This hub joins a floor robot's drive axle to its tyre. Measure from the flat face of the gear case, toward the middle of the robot.

The axle's end is 4.5 mm thick and knurled, from 9 to 16.2 mm. At 8.5 mm lies the inner ring of its bearing, 5 mm in bore, against which the hub is pushed. The bearing sits in a boss 14.3 mm across that reaches from the case to 8.5 mm. The case's end is rounded about the axle, 37 mm across; from there the case runs off to one side. The rubber tyre occupies 1 to 18 mm; its bore is 57.8 mm, with six notches 2.4 mm wide and 1.2 mm deep.

Each wheel carries up to 19 N and transmits 0.6 N m at most. Hair and dust must be kept from the bearing, and there is no room for a separate seal. Two per robot make 400,000 a year.

I mould the hub in acetal, which is tough and holds a press fit on the knurled axle. The bore is 4.42 mm, 0.08 mm under the axle, with a cone to lead it in.

The hub is a cup, open toward the gear case. The case's bearing boss reaches into it, so the bearing sits near the tyre's middle. The closed side keeps hair out from the robot's middle. Toward the case the rim alone can't: its mouth is 53.4 mm across and the case's end only 37 mm, so a gap 8 mm wide lies open round most of it. So a sleeve stands round the boss, from the closed side to 1 mm from the case; at its mouth it is 15.3 mm inside and 18.3 mm outside. That leaves hair a way about 0.5 mm wide and 7.5 mm long to the bearing.

The rim is 59 mm across, so the tyre is stretched by 2% and grips. Six keys fill its notches; at 0.6 N m they share 0.6 / 0.0295 = 20 N, so the tyre can't creep.

Walls are 2.8 mm, the sleeve's 1.5 to 1.8 mm. Six ribs, 1.9 mm thick, tie the rim to the centre and stop 1.5 mm short of the bearing's boss. Only a 6.8 mm collar touches the bearing, on its inner ring.

The part in FreeCAD (millimetres):

```python
"""Wheel hub. The gear case's flat face is z = 0 and the axle is the z axis; distances toward the robot's middle are negative."""

import math
import FreeCAD as App
import Part
from FreeCAD import Vector

DRAFT = 0.6
TRACK = 244
TYRE_WIDE = 17
HUB_R = 29.5
ARM_X = 131.5
AXLE_D, AXLE_END_D, AXLE_Z, AXLE_SEATS = 5, 4.5, (-16.2, 13), (-8.5, -0.3)


def narrowing(z0, z1):
    """How far a drafted wall moves in between z0 and z1."""
    return abs(z1 - z0) * math.tan(math.radians(DRAFT))


def rect(x0, x1, y0, y1, z):
    return Part.makePolygon([Vector(x0, y0, z), Vector(x1, y0, z), Vector(x1, y1, z), Vector(x0, y1, z), Vector(x0, y0, z)])


def block(x0, x1, y0, y1, z0, z1):
    """A block, true at z0, drawn to z1 and narrowing by the draft."""
    t = narrowing(z0, z1)
    return Part.makeLoft([rect(x0, x1, y0, y1, z0), rect(x0 + t, x1 - t, y0 + t, y1 - t, z1)], True, True)


def cone(r0, z0, r1, z1):
    """A cone about z, from radius r0 at z0 up to radius r1 at z1."""
    return Part.makeCone(r0, r1, z1 - z0, Vector(0, 0, z0))


def polar(shape, start=0):
    """Six copies of the shape round the z axis."""
    return [shape.rotated(Vector(0, 0, 0), Vector(0, 0, 1), start + 60 * k) for k in range(6)]


TYRE_Z = (TRACK / 2 - TYRE_WIDE / 2 - ARM_X, TRACK / 2 + TYRE_WIDE / 2 - ARM_X)

(z0, z1), seat = TYRE_Z, AXLE_SEATS[0]

# drum with six teeth; its seam lies under a tooth
drum = cone(HUB_R - narrowing(z0, z1), z0, HUB_R, z1).rotated(Vector(0, 0, 0), Vector(0, 0, 1), 90)
tooth = block(HUB_R - 1.2, HUB_R + 1.2, -1.2, 1.2, z1, z0)
hub = drum.multiFuse(polar(tooth, 30)).removeSplitter()

pocket_r = HUB_R - 2.8
hub = hub.cut(cone(pocket_r - narrowing(z0 + 2.8, z1), z0 + 2.8, pocket_r, z1))

boss = [
    cone(4.9, z0 + 2, 4.8, seat - 1.2),
    cone(4.8, seat - 1.2, 3.4, seat - 0.6),
    Part.makeCylinder(3.4, 0.6, Vector(0, 0, seat - 0.6)),
]
sleeve = cone(9.31, z0 + 2, 9.15, z1).cut(cone(7.49, z0 + 2, 7.65, z1))  # sleeve round the case's bearing boss, against hair
rib = block(4, HUB_R - 2.4, -0.95, 0.95, z0 + 2, seat - 1.5)
hub = hub.multiFuse(boss + [sleeve] + polar(rib)).removeSplitter()

hole_z = AXLE_Z[0] - 0.2
hub = hub.cut(Part.makeCylinder((AXLE_END_D - 0.08) / 2, seat - hole_z, Vector(0, 0, hole_z)))
hub = hub.cut(cone(AXLE_END_D / 2 - 0.1, seat - 0.7, AXLE_D / 2 + 0.3, seat))  # lead-in

result = hub.removeSplitter()
Part.show(result)
```
